Behind a patrol robot, a bumper bar with a touch-sensitive edge hangs from two uprights. This part bridges the gap between upright and bar, one on each side.

- Uprights and bar are 25 mm square steel tube. Each upright ends level with the bar's underside.
- The uprights' rear faces are 113 mm from the bar's front face, and their centres are 111 mm apart. The bar is 643 mm long and centred on them.
- A touch stops the drives. Allow for 400 N pushing forward on the bar, anywhere along it.
- Outdoors, painted after welding.
- 200 a year.

The worst push is at the bar's end, 321 mm from the middle. The nearer arm then takes 400 × (321 + 55.5) / 111 = 1360 N in compression, and the other is pulled.

A straight piece of 25 mm square tube with a 1.5 mm wall has 141 mm² of section, so that is only 10 MPa. The welded joint also bends the arm. Even if it took the bar's whole 400 N × 266 mm = 106 N m, that would add only 102 MPa, against a yield of 355. The size comes from the joints instead. With the same 25 mm as its neighbours, the arm's end covers the full width of both faces, and its underside is flush with upright and bar. The S355 tube is sawn square to 113 mm and welded round both ends.

It needs no holes and no other work. Solid bar would weigh more than four times as much and gain nothing here.

CAD program (build123d, mm):

```python
"""Rear hanger arm, drawn standing on end: z = 0 is the upright's rear face, and z runs rearward to the bar."""

import math
from build123d import *

UP = (0, 0, 1)
REAR = (1, 0, 0)  # only for holes, which this arm lacks; its own rear is along z
CLEAR = {3: 3.4, 4: 4.5, 5: 5.5, 6: 6.6, 8: 9, 10: 11}  # ISO 273 clearance holes
SINK = {3: 6.5, 4: 8, 5: 10, 6: 11, 8: 14}  # counterbores for ISO 4762 heads
TUBE = 25
TUBE_T = 1.5
REAR_ARM = 113


def at(x, y, z, way=UP):
    """A place whose z axis points along way; lying places keep their y axis upward."""
    return Location(Plane((x, y, z), x_dir=(1, 0, 0) if way[2] else (-way[1], way[0], 0), z_dir=way))


def outline(*corners, plane=Plane.XY):
    """A sketch through corners (x, y) or (x, y, fillet radius)."""
    points, runs = [Vector(c[0], c[1]) for c in corners], []
    for k, (corner, p) in enumerate(zip(corners, points)):
        a, b = (points[k - 1] - p).normalized(), (points[(k + 1) % len(points)] - p).normalized()
        r, half = corner[2] if len(corner) > 2 else 0, math.radians(a.get_angle(b)) / 2
        runs.append([p + a * r / math.tan(half), p + (a + b).normalized() * (r / math.sin(half) - r), p + b * r / math.tan(half)] if r else [p])
    edges = [Edge.make_three_point_arc(*run) for run in runs if len(run) > 1]
    edges += [Edge.make_line(a[-1], b[0]) for a, b in zip(runs, runs[1:] + runs[:1]) if (a[-1] - b[0]).length > 1e-6]
    face = Face(Wire.combine(edges)[0])
    return plane * (face if face.normal_at().Z > 0 else -face)


def section(*corners):
    """Half the section of a round piece, through corners (diameter, z) or (diameter, z, chamfer)."""
    points, path = [Vector(c[0] / 2, c[1]) for c in corners], []
    for k, (corner, p) in enumerate(zip(corners, points)):
        sides = (points[k - 1], points[(k + 1) % len(points)])
        path += [p + (q - p).normalized() * corner[2] for q in sides] if len(corner) > 2 else [p]
    return outline(*[(p.X, p.Y) for p in path], plane=Plane.XZ)


class Cut(BasePartObject):
    """A round cut at the current locations, through corners (diameter, depth) from its mouth down."""

    def __init__(self, *steps):
        cutter = Solid.revolve(section((0, -steps[0][1]), *[(d, -depth) for d, depth in steps], (0, -steps[-1][1])), 360, Axis.Z)
        super().__init__(cutter, mode=Mode.SUBTRACT)


class Bore(Cut):
    def __init__(self, d, depth, lead=0):
        super().__init__(*([(d + 2 * lead, 0), (d, lead)] if lead else [(d, 0)]), (d, depth))


length = REAR_ARM
holes = ()

with BuildPart() as tube:
    with BuildSketch():
        Rectangle(TUBE, TUBE)
        Rectangle(TUBE - 2 * TUBE_T, TUBE - 2 * TUBE_T, mode=Mode.SUBTRACT)
    extrude(amount=length)
    for z in holes:
        with Locations(at(TUBE / 2, 0, z, REAR)):
            Bore(SINK[5], TUBE / 2)  # not used here: this arm has no holes
            Bore(CLEAR[5], TUBE)

result = tube.part
```
